Where a robot's turntable passes through its plastic hood, a fixed ring of cover is needed that a rubber V-ring can run against from below. Take the turning axis and the tops of eight M4 standoffs as datum; they stand on a 352 circle, the first at 22.5 degrees. The turning wall has a radius of 156.3 here, and the V-ring's lip touches at radius 163. The hood's top lies 2.24 below the datum and carries a foam ring, 3.2 thick when free, between radii 188 and 196. The hood is in two halves, which slide in from both sides along y, foam and all. The turning deck passes 6.8 above the datum, and four M4 screw heads under it, at radius 266, pass 6.15 above. Splash and dust must stay out (IP54). 400 are made a year.

One flat underside can serve both seals: the V-ring at its inner edge and the foam further out. I cut it from 1.52 mm DC01 by laser and powder coat it. Thin sheet matters, because the deck turns only 6.8 above.

The bore is 318, which leaves 2.7 mm to the turning wall and still covers the V-ring's lip by about 4. The flat part is 408 square, so it covers the foam out to radius 196 with 8 to spare. Resting on the standoffs, it squeezes the foam from 3.2 to 2.24, or 30%.

A sharp edge would catch the foam as the hood slides in. The two edges across y are therefore turned up by 15 degrees over 10 mm. Their tips rise to 4.06, which is 2.7 below the deck and 2.1 below the screw heads that pass over them. Eight 4.5 holes take the screws.

The part in FreeCAD (millimetres):

```python
"""Seal plate. The V-ring runs under its inner edge, and the roof foam lies under its outer part; its turned-up edges lead the hood in."""

import math
import FreeCAD as App
import Part
from FreeCAD import Vector

THIN = 1.52
CLEAR = {3: 3.4, 4: 4.5, 5: 5.5, 6: 6.6, 8: 9, 10: 11}
HOOD_SEAT = (408, 450)
SEAT_PCD = 352
SEAL_BORE = 318
SEAL_LIP = 10
SEAL_LIP_ANGLE = 15


def polar(r, angle):
    return r * math.cos(math.radians(angle)), r * math.sin(math.radians(angle))


def ring_of(pcd, count, start=0):
    return [polar(pcd / 2, start + 360 * k / count) for k in range(count)]


SEAL_SCREWS = ring_of(SEAT_PCD, 8, 22.5)


def holes(part, z, points, d, depth):
    """Holes into the part, from height z down."""
    return part.cut([Part.makeCylinder(d / 2, depth, Vector(x, y, z - depth)) for x, y in points])


def bends(part, z):
    """Edges along X at height z."""
    return [e for e in part.Edges if e.BoundBox.XLength > 1 and abs(e.CenterOfMass.z - z) < 0.01]


edge, (out, rise) = HOOD_SEAT[0] / 2, polar(SEAL_LIP, SEAL_LIP_ANGLE)

# Section of bent sheet: the right half from the underside to the top, then the left half
dy, dz = polar(THIN, 90 + SEAL_LIP_ANGLE)
inner = edge - THIN * math.tan(math.radians(SEAL_LIP_ANGLE / 2))
half = [(edge, 0), (edge + out, rise), (edge + out + dy, rise + dz), (inner, THIN)]
points = half + [(-y, z) for y, z in reversed(half)]
section = Part.makePolygon([Vector(-edge, y, z) for y, z in points + points[:1]])
plate = Part.Face(section).extrude(Vector(2 * edge, 0, 0))

# Inside radius THIN, outside radius one thickness more
plate = plate.makeFillet(2 * THIN, bends(plate, 0))
plate = plate.makeFillet(THIN, bends(plate, THIN))

plate = holes(plate, THIN, [(0, 0)], SEAL_BORE, THIN)
plate = holes(plate, THIN, SEAL_SCREWS, CLEAR[4], THIN)

result = plate
Part.show(result)
```
